- Lower half of the insulated box on a refrigerator's roof, in which the evaporator stands. It also fills the roof's opening.
- Datum: the centre of that opening, 470 x 350 mm, on the roof's upper face. The cold liner's ceiling is 78 mm below.
- Ceiling openings to join: fan shaft 126 x 134 mm, 79 mm forward; a row of outlet slots, 382 x 18 mm over all, 135 mm to the rear.
- Evaporator: centred 55 mm to the rear, finned part 399 mm wide, pipe bends to 245 mm either side. Its drip pan, 510 x 128 mm, stands 40 mm up. Together about 2 kg.
- The suction pipe, 8 mm, leaves forward at x = -250 mm, 209 mm up, with a 2 mm capillary under it. Three cables leave on the same side of the box. A 13 mm drain hose leaves low at x = -180 mm and must fall 10 mm.
- A lid closes the box. A sponge strip 8 x 10 mm seals it to the roof. A steel cover, screwed to the roof, presses both down.
- Limits: 220 mm forward, 201 mm to the rear.
- Frost and meltwater inside, 30 °C outside. The defrost heater, a rod low in the evaporator's front face, reaches 150 °C. 1,500 a year.

Insulation, air duct and pipe entry meet here, so I mould them as one block of rigid polyurethane foam, 60 kg/m³, with a dense skin against water. Walls and ducts have 1 degree of draft.

- **Box:** 600 x 400 mm, with a 40 mm floor and walls of 37 mm or more.
- **Plug:** 465 x 345 mm, reaching down to the liner. It replaces the insulation cut out of the roof, and both air ducts run through it.
- **Chamber:** 408 mm wide at its floor, round the 399 mm fins, so little air slips past their ends. Side pockets, 520 mm overall, take the bends and the pan. The foam bears about 100 °C and stays some 30 mm clear of the heater.
- **Joint with the lid:** at the suction pipe's axis, 209 mm up. The evaporator is lowered in with its pipe attached. Pipe, capillary and cables lie in open grooves.
- **Seal groove:** 7 mm deep in the underside, so the 10 mm sponge is squeezed by 30%.
- **Drain:** a 10 mm deep trough in the floor and a 13 mm hole give the hose its fall.

CAD program (FreeCAD, mm):

```python
"""Deck. The origin lies in the joint with the lid, 209 mm above the datum on the roof; y points to the rear."""

import math

import FreeCAD as App
import Part
from FreeCAD import Vector

WIDTH = 787
HALF = WIDTH / 2
ROOF = 1853
LINER = 0.6
RIM = 38
BREAKER_W = 42.5
BREAKER_T = 1.5
LINER_X = HALF - RIM - BREAKER_W + BREAKER_T
PAN_X = LINER_X + LINER  # the floor and ceiling pans lap outside the liner's wall
CEILING = ROOF - HALF + PAN_X
SHAFT = (126, 134)
SHAFT_Y = 636
OUTLET = (390, 18)
OUTLET_Y = 850
DECK = (600, 400)
DECK_Y = 715
DECK_PLUG = (470, 350)
DECK_FLOOR = 1893
CHAMBER = (408, 300)
POCKET = (520, 134)
SEAL = (558, 370)
SEAL_W = 8
SEAL_GROOVE = 7
WIRE_WAYS = [(110, 7), (150, 7), (232, 4)]  # x and width of the grooves for leads
COIL_PITCH = 40
PIPE = 8
FIN_Z = 4
LEVELS = [FIN_Z + COIL_PITCH * (level + 0.5) for level in range(4)]
EVAP_Y = 770
PAN_BOSS = 25
PAN_GATE = -20
SPOUT_X = -180
SPOUT_Z = 5.6
SPOUT_D = 10
HOSE_FALL = 10
EVAP_Z = DECK_FLOOR + PAN_BOSS
SPLIT = EVAP_Z + LEVELS[3]
CAPILLARY = 2
SUCTION_X = -250

HOSE_Z = DECK_FLOOR + SPOUT_Z
HOSE_HOLE = Vector(SPOUT_X, -DECK[1] / 2, HOSE_Z - 0.7 * HOSE_FALL - SPLIT)  # in the deck's front wall
DECK_WAYS = [(SUCTION_X, PIPE), *WIRE_WAYS]


def rounded_rectangle(length, width, radius, centre):
    x, y = length / 2 - radius, width / 2 - radius
    corners = [(x, y, 0), (-x, y, 90), (-x, -y, 180), (x, -y, 270)]
    arcs = [
        Part.makeCircle(radius, centre + Vector(cx, cy, 0), Vector(0, 0, 1), angle, angle + 90)
        for cx, cy, angle in corners
    ]
    edges = []
    for arc, following in zip(arcs, arcs[1:] + arcs[:1]):
        start = arc.valueAt(arc.LastParameter)
        end = following.valueAt(following.FirstParameter)
        edges += [arc, Part.makeLine(start, end)]
    return Part.Wire(edges)


def tapered_block(length, width, radius, centre, height, taper=1):
    """Up or down from centre, narrowing by the taper in degrees on each side."""
    inset = abs(height) * math.tan(math.radians(taper))
    base = rounded_rectangle(length, width, radius, centre)
    end = rounded_rectangle(
        length - 2 * inset, width - 2 * inset, radius - inset, centre + Vector(0, 0, height)
    )
    return Part.makeLoft([base, end], True, True)


def seal_groove(width, z):
    outer, inner = [
        tapered_block(SEAL[0] + grow, SEAL[1] + grow, 20 + grow / 2, Vector(0, 0, z), SEAL_GROOVE, taper)
        for grow, taper in ((width, 1), (-width, -1))
    ]
    return outer.cut(inner)


def deck_half(height, hollow):
    """From the joint face on z = 0, up or down. Pipes and leads lie in its grooves, in mastic that is left off"""
    part = tapered_block(*DECK, 15, Vector(0, 0, 0), height)
    for size, y in ((CHAMBER, 0), (POCKET, EVAP_Y - DECK_Y)):
        part = part.cut(tapered_block(size[0] + 6, size[1] + 6, 8, Vector(0, y, 0), hollow))
    for x, d in DECK_WAYS:
        part = part.cut(Part.makeCylinder(d / 2, DECK[1], Vector(x, 0, 0), Vector(0, -1, 0)))
    return part.cut(seal_groove(SEAL_W + 2, min(height, 0)))


def capillary_groove():
    """The capillary lies under the suction pipe."""
    depth = PIPE / 2 + CAPILLARY + 0.5
    top = (CAPILLARY + 1.4) / 2
    bottom = top - depth / math.tan(math.radians(85))
    profile = Part.makePolygon([
        Vector(SUCTION_X - top, 0, 0),
        Vector(SUCTION_X + top, 0, 0),
        Vector(SUCTION_X + bottom, 0, -depth),
        Vector(SUCTION_X - bottom, 0, -depth),
        Vector(SUCTION_X - top, 0, 0),
    ])
    return Part.Face(profile).extrude(Vector(0, -DECK[1], 0))


floor = DECK_FLOOR - SPLIT

part = deck_half(ROOF - SPLIT, floor)
plug = tapered_block(
    DECK_PLUG[0] - 5, DECK_PLUG[1] - 5, 4, Vector(0, 0, ROOF - SPLIT), CEILING + LINER - ROOF
)
part = part.fuse(plug).removeSplitter()
for size, y in ((SHAFT, SHAFT_Y), (OUTLET, OUTLET_Y)):
    part = part.cut(
        tapered_block(size[0] + 4, size[1] + 4, 6, Vector(0, y - DECK_Y, floor), CEILING - DECK_FLOOR)
    )
part = part.cut(capillary_groove())

# trough for the falling hose
trough = tapered_block(26, 138, 4, Vector(SPOUT_X, 2 - CHAMBER[1] / 2 + 138 / 2, floor), -HOSE_FALL)
part = part.cut(trough)

# pocket under the drip pan's gate
gate_pocket = Part.makeCone(
    10,
    10 - HOSE_FALL * math.tan(math.radians(1)),
    HOSE_FALL,
    Vector(0, EVAP_Y - DECK_Y + PAN_GATE, floor),
    Vector(0, 0, -1),
)
part = part.cut(gate_pocket)

part = part.cut(Part.makeCylinder(SPOUT_D / 2 + 1.5, 55, HOSE_HOLE, Vector(0, 1, 0)))

result = part.removeSplitter()
Part.show(result)
```
